Road wheel for an electric delivery van that scrapes kerbs daily: four a van, 8,000 a year.

The tyre is a tubeless 175/60 R14, so the rim must be 14 x 5J H2 to ETRTO, with an 11.5 mm hole for a snap-in TR413 valve, in a wall of at most 4 mm. Measure outward from the rim's middle plane. The wheel seats at 35 mm, on the 6 mm brake disc that lies on the hub's flange. The hub has a 56 mm pilot and four M12 x 1.5 studs on a 100 mm circle, with nuts that have 60 degree conical seats. A 56 mm cap snaps into the centre. The brake caliper reaches 139 mm from the axis, and out to 22 mm.

In the sharpest corner, with the inner wheel lifting, the tread sees 9.4 kN upward and 5.7 kN sideways, at a radius of 283 mm. Salt and brake dust are normal.

At this number a permanent mould pays, so the wheel is gravity die-cast in A356 between two side dies and treated to T6. Rim, pilot and hub face are turned afterwards, because tyre and hub need them true. Then it is painted.

Ten spokes join a 148 mm nave to the rim. The side force makes 5.7 x 0.283 = 1.6 kNm, and the upward force, 49 mm inboard of the spokes' middle, adds 0.46 kNm. Together they load the worst spoke with about 2.75 kN at the rim, and its tenth of the side force, which pushes the same way, makes that 3.3 kN. At its root, 72 mm further in, the spoke is about 20 mm wide and 25 mm deep, so the stress is about 115 MPa. A356-T6 yields at about 185 MPa.

The spokes' backs lie at 36 mm and the rim's inside at over 150 mm radius, so the caliper stays clear by more than 10 mm. The nuts sit in 28 mm pockets, with 9.5 mm of metal under their cones. A counterbore thins the valve's wall to 3.8 mm, and a groove in the pilot holds the cap.

The part in CadQuery (millimetres):

```python
"""Wheel."""

import math
import cadquery as cq


def sin(degrees):
    return math.sin(math.radians(degrees))


def cos(degrees):
    return math.cos(math.radians(degrees))


def tan(degrees):
    return math.tan(math.radians(degrees))


def polar(radius, degrees, centre=(0, 0)):
    return centre[0] + radius * cos(degrees), centre[1] + radius * sin(degrees)


def pitch_circle(diameter, count, start=0, centre=(0, 0)):
    return [polar(diameter / 2, start + 360 * k / count, centre) for k in range(count)]


WHEEL_OFFSET = 35
PILOT_D = 56
WHEEL_STUDS = pitch_circle(100, 4, 45)
RIM_SEAT_R, RIM_LIP_R, RIM_HALF, RIM_EDGE = 177.4, 195, 63.5, 75  # 14 x 5J H2 to ETRTO
SPOKES, SPOKE_W, SPOKE_BACK, NAVE_R, NAVE_FACE, NUT_POCKET = 10, 19, 30, 74, 62, 50
CAP_GROOVE = (28.8, 53, 56)  # for the hub cap's barb: radius, from, to


def outline(*corners):
    """A polygon of (radius, height), starting at a sharp corner; a third number rounds that corner."""
    points = [cq.Vector(c[0], c[1]) for c in corners]
    profile = cq.Workplane("XZ").moveTo(*corners[0][:2])
    for k in range(1, len(corners)):
        corner, p = corners[k], points[k]
        if len(corner) == 2:
            profile = profile.lineTo(p.x, p.y)
            continue
        back = (points[k - 1] - p).normalized()
        on = (points[(k + 1) % len(points)] - p).normalized()
        half = back.getAngle(on) / 2
        leg = corner[2] / math.tan(half)
        start, end = p + back * leg, p + on * leg
        middle = p + (back + on).normalized() * (corner[2] * (1 / math.sin(half) - 1))
        profile = profile.lineTo(start.x, start.y).threePointArc((middle.x, middle.y), (end.x, end.y))
    return profile.close()


def spun(profile):
    """Revolves a half section of (radius, height) about the z axis."""
    return outline(*profile).revolve(360, (0, 0, 0), (0, 1, 0))


RIM_BEAD = [(RIM_LIP_R, RIM_EDGE), (RIM_LIP_R, RIM_HALF, 9.5), (RIM_SEAT_R, RIM_HALF, 6), (RIM_SEAT_R - 16 * tan(5), RIM_HALF - 16, 8), (RIM_SEAT_R + 0.2, RIM_HALF - 21, 8)]
RIM_WELL = [(175, -37, 8), (172, -8, 8), (159, 4, 6), (159, 23, 5), (175, 37, 5)]
RIM_OUTSIDE = [*((c[0], -c[1], *c[2:]) for c in RIM_BEAD), *RIM_WELL, *RIM_BEAD[::-1]]
RIM_INSIDE = [(183, RIM_EDGE), (171, 62), (169.5, 45), (151.5, SPOKE_BACK), (153, 1), (165, -11), (167.5, -37), (170.5, -45), (171.5, -62), (183, -RIM_EDGE)]
NAVE = [(0, WHEEL_OFFSET), (NAVE_R + 2, WHEEL_OFFSET), (NAVE_R, NAVE_FACE - 6), (NAVE_R - 6, NAVE_FACE), (0, NAVE_FACE)]
VALVE_HOLE, VALVE_SEAT, VALVE_WALL = 11.5, 16, 3.8
WELL_FLANK = [cq.Vector(r, 0, z) for r, z, _ in RIM_WELL[-2:]]
VALVE = cq.Plane(
    origin=(WELL_FLANK[0] + WELL_FLANK[1]) * 0.5,
    xDir=cq.Vector(0, 1, 0),
    normal=(WELL_FLANK[1] - WELL_FLANK[0]).cross(cq.Vector(0, 1, 0)),
)

# spokes
spoke = (
    cq.Workplane("XY", origin=(0, 0, SPOKE_BACK))
    .polyline([
        (NAVE_R - 10, -SPOKE_W / 2 - 2),
        (180, 1 - SPOKE_W / 2),
        (180, SPOKE_W / 2 - 1),
        (NAVE_R - 10, SPOKE_W / 2 + 2),
    ])
    .close()
    .extrude(RIM_EDGE - SPOKE_BACK, taper=3)
)
spokes = spoke
for k in range(1, SPOKES):
    spokes = spokes.union(spoke.rotate((0, 0, 0), (0, 0, 1), 360 * k / SPOKES))
spokes = spokes.intersect(
    spun([(NAVE_R - 8, WHEEL_OFFSET + 1), (140, WHEEL_OFFSET + 1), RIM_INSIDE[3], (160, 33), (172, 44), (176, 64), (130, 68), (NAVE_R - 8, NAVE_FACE - 2)])
)

# rim, nave and spokes
wheel = spun([*RIM_OUTSIDE, *RIM_INSIDE]).union(spun(NAVE)).union(spokes)

# pilot bore and cap groove
wheel = wheel.cut(cq.Workplane("XY").circle((PILOT_D + 0.1) / 2).extrude(RIM_EDGE))
wheel = wheel.cut(
    cq.Workplane("XY", origin=(0, 0, CAP_GROOVE[1])).circle(CAP_GROOVE[0]).extrude(CAP_GROOVE[2] - CAP_GROOVE[1])
)

# valve hole, between two spokes
valve_hole = cq.Workplane(VALVE).workplane(offset=-2).circle(VALVE_HOLE / 2).extrude(VALVE_WALL + 2)
valve_seat = cq.Workplane(VALVE).workplane(offset=VALVE_WALL).circle(VALVE_SEAT / 2).extrude(14 - VALVE_WALL)
for cutter in (valve_hole, valve_seat):
    wheel = wheel.cut(cutter.rotate((0, 0, 0), (0, 0, 1), 180 / SPOKES))

# stud holes with their nut pockets
stud_hole = spun([(0, 0), (6.75, 0), (6.75, NUT_POCKET - 3.15 / tan(30)), (9.9, NUT_POCKET), (14, NUT_POCKET), (14, RIM_EDGE), (0, RIM_EDGE)])
for x, y in WHEEL_STUDS:
    wheel = wheel.cut(stud_hole.translate((x, y, 0)))

result = wheel
```
